- Hides the screwed joint at the front of a walking robot's hip and gives it a smooth white face.
- Distances are from the hip centre.
- It rides on a yoke: an upright plate 40 mm wide with a round top of 20 mm radius about the fore-and-aft axis. The plate lies from 25 to 31 mm ahead and runs down to 42 mm below.
- The yoke has two M3 threads right through it, 9 mm to each side and 28 mm below. Its other screws are flush.
- Behind the yoke, a 50 mm square plate stands 24 mm ahead. The yoke turns over it, from 15° inward to 60° outward.
- The thigh's top turns 43 mm below.
- When the leg swings forward by 100°, everything must stay within 55 mm of the sideways hip axis, or it strikes the trunk's cover, which ends 20 mm inward of the hip centre.
- No load but knocks. 200 a year, the same for left and right.

The trunk's clearance circle sets the depth. The cover's face lies 34 mm ahead and its lower edge 41 mm below, so that corner is √(34² + 41²) = 53.3 mm from the hip's axis, inside the 55 mm limit. With the leg also rolled 25° outward, the inner end of the lower edge comes 45.4 mm below and 33.5 mm ahead, so it reaches √(33.5² + 45.4²) = 56.4 mm. By then it is level with the hip centre, 20 mm outside the trunk's cover, and strikes nothing.

That leaves 3 mm of nylon in front of the yoke, enough for two countersunk M3 screws. They go into the yoke's own threads, and their heads end flush.

The yoke sits in a 6 mm deep recess with 0.3 mm of play, which places the cover. The rim reaches back level with the yoke's rear face and leaves 1 mm to the plate it turns over. Its round top has a radius of 27 mm and hides most of that plate; the sides draw in to 43 mm at the bottom.

Front edges are rounded by 4 mm, except the lower one. The shape is symmetrical, so one part serves both hips. It is sintered in PA12 and painted.

CAD program (build123d, mm):

```python
"""Hip front cover."""

import math
from build123d import *

def across(half):
    return -half, half


def polar(d, count, start=0):
    return [(d / 2 * math.cos(a), d / 2 * math.sin(a)) for a in (math.radians(start + 360 * k / count) for k in range(count))]


CLEAR = {2: 2.4, 2.5: 2.9, 3: 3.4, 4: 4.5}
SINK = {2.5: 5.7, 3: 6.8, 4: 9.1}         # countersinks for ISO 10642
HIP_ROLL_Y = -25
THIGH_YAW_Z = -46
YOKE_HUB = 4                              # a yoke's boss, which passes the top of the limb's cover
HIP_YOKE = (20, 6, 5)                                              # half width, upright and foot
YOKE_SCREWS = [(9, -28), (-9, -28)]
CUT = Mode.SUBTRACT


def at_y(y):
    """Sketch axes x, z; it extrudes forward, toward -y."""
    return Plane.XZ.offset(-y)


def turned(profile, plane=Plane.XY, points=((0, 0),), mode=Mode.ADD):
    """A profile of (diameter, height), revolved about the plane's normal at each point."""
    with BuildPart() as body:
        with BuildSketch(Plane.XZ):
            with BuildLine():
                Polyline([(d / 2, z) for d, z in profile], close=True)
            make_face()
        revolve(axis=Axis.Z)
    add([plane.location * Pos(*point) * body.part for point in points], mode=mode)


def sunk_holes(size, plane, depth, points):
    """Countersunk clearance holes, down from the plane."""
    turned([(0, 0), (SINK[size], 0), (CLEAR[size], (CLEAR[size] - SINK[size]) / 2), (CLEAR[size], -depth), (0, -depth)], plane, points, CUT)


def strip(u, v, radius=0, mode=Mode.ADD):
    """Sketch: a rectangle between two values on each axis."""
    with Locations((sum(u) / 2, sum(v) / 2)):
        if radius:
            RectangleRounded(abs(u[1] - u[0]), abs(v[1] - v[0]), radius, mode=mode)
        else:
            Rectangle(abs(u[1] - u[0]), abs(v[1] - v[0]), mode=mode)


def outline(corners, radius=0, mode=Mode.ADD):
    """Sketch: a polygon with rounded corners."""
    area = sum(a[0] * b[1] - b[0] * a[1] for a, b in zip(corners, corners[1:] + corners[:1]))
    with BuildSketch() as shape:
        Polygon(*(corners if area > 0 else corners[::-1]), align=None)
        if radius:
            fillet(shape.vertices(), radius)
    add(shape.sketch, mode=mode)


HIP_FRONT = HIP_ROLL_Y - HIP_YOKE[1] - 3

(half, upright, _), low = HIP_YOKE, THIGH_YAW_Z + YOKE_HUB + 1
with BuildPart() as cover:
    with BuildSketch(at_y(HIP_ROLL_Y)):
        Circle(27)
        outline([(-21.5, low), (21.5, low), *polar(54, 1, -8), *polar(54, 1, 188)])
    extrude(amount=HIP_ROLL_Y - HIP_FRONT)
    fillet([e for e in cover.edges().group_by(Axis.Y)[0] if e.center().Z > low + 1], 4)
    with BuildSketch(at_y(HIP_ROLL_Y)):
        Circle(half + 0.3)
        strip(across(half + 0.3), (low, 0))
    extrude(amount=upright, mode=CUT)
    sunk_holes(3, at_y(HIP_FRONT), 4, YOKE_SCREWS)

result = cover.part
```
